The pump unit's switch box stands on the pump skid, which floats on rubber buffers. Its shell is still open at the bottom; close it, and give the box its footing.

Datum: skid surface, at the middle of the plane on which the cover's gasket lies. The shell is 2 mm DC01 sheet, 620 wide and 430 deep outside. At the front it has flanges 30 wide, turned inward and ending at ±280. The gasket, a sponge strip pressed from 3 to 2 mm, must also find a face along the bottom, from 8 to 30 mm above the skid.

The skid has four M8 threads at ±250, 45 and 345 mm behind the datum plane. The heaviest device inside is a 56 kg inverter, with its middle 790 mm up. Drips and dust must stay out. We build 20 a year.

This sheet does two jobs: it carries the box on four screws, and it completes the frame on which the cover seals.

I cut it by laser from DC01, like the shell, so the two can be welded and then coated together. At 20 a year a press tool would not pay. The plate measures 616 × 426 mm and fits inside the shell's walls.

It is 3 mm thick where the shell has 2. The tall box with its 56 kg inverter rocks on this plate as the skid moves, and 3 mm is (3/2)³ = 3.4 times as stiff in bending. Four Ø9 holes match the skid's M8 threads.

The front edge is folded up into a lip 30 mm high, flush with the shell's flanges, so the gasket's 22 mm strip lies wholly on it. The lip is 559.6 mm wide and leaves 0.2 mm at each flange for the weld. The reliefs at the ends of the bend are welded shut, or water could get in under the gasket.

CAD program (OpenSCAD, mm):

```openscad
// Box floor. The origin is on the box's mounting plate, at half the box's height; y points up, z to the front.
// The brief's datum, on the skid at the gasket's plane, is at [0, -800, 405].

$fn = 96;

TANK_T = 3;
SKIN = 2;
BOX_W = 620;  // the switch box, from its mounting plate
BOX_H = 1600;
BOX_BACK = -25;
BOX_FRONT = 405;
BOX_LIP = 30;
BOX_SCREWS = [for (x = [-250, 250], z = [60, 360]) [x, z]];
eps = 0.1;

function arc(centre, r, from, to, steps = 24) =
    [for (i = [0 : steps]) let (a = from + (to - from) * i / steps) centre + r * [cos(a), sin(a)]];

// A profile in x and z, extruded along y from y0 to y1.
module along_y(y0, y1) {
    translate([0, y1, 0])
        rotate([90, 0, 0])
            linear_extrude(y1 - y0)
                children();
}

module rounded_rect(w, h, r) {
    offset(r = r)
        square([w - 2 * r, h - 2 * r], center = true);
}

// The section of the bent lip, in y and z; its inside radius is t.
module lip_section(y, t) {
    bend = [y + 2 * t, BOX_FRONT - 2 * t];
    polygon(concat(
        [[y + BOX_LIP, BOX_FRONT]],
        arc(bend, 2 * t, 90, 180),
        [[y, BOX_FRONT - 20], [y + t, BOX_FRONT - 20]],
        arc(bend, t, 180, 90),
        [[y + BOX_LIP, BOX_FRONT - t]]
    ));
}

// Floor, with a lip for the cover's gasket between the shell's two.
module box_floor(t) {
    y = -BOX_H / 2;
    half = BOX_W / 2 - BOX_LIP - 0.2;

    difference() {
        along_y(y, y + t)
            translate([0, (BOX_FRONT + BOX_BACK) / 2])
                rounded_rect(BOX_W - 2 * SKIN, BOX_FRONT - BOX_BACK - 2 * SKIN, SKIN);
        // the bend's reliefs are welded shut
        translate([-half - t, y - eps, BOX_FRONT - 3 * t])
            cube([2 * (half + t), t + 2 * eps, 3 * t]);
    }

    rotate([90, 0, 90])
        linear_extrude(2 * half, center = true)
            lip_section(y, t);
}

difference() {
    box_floor(TANK_T);
    along_y(-BOX_H / 2 - eps, -BOX_H / 2 + TANK_T + eps)
        for (p = BOX_SCREWS)
            translate(p)
                circle(d = 9);
}
```
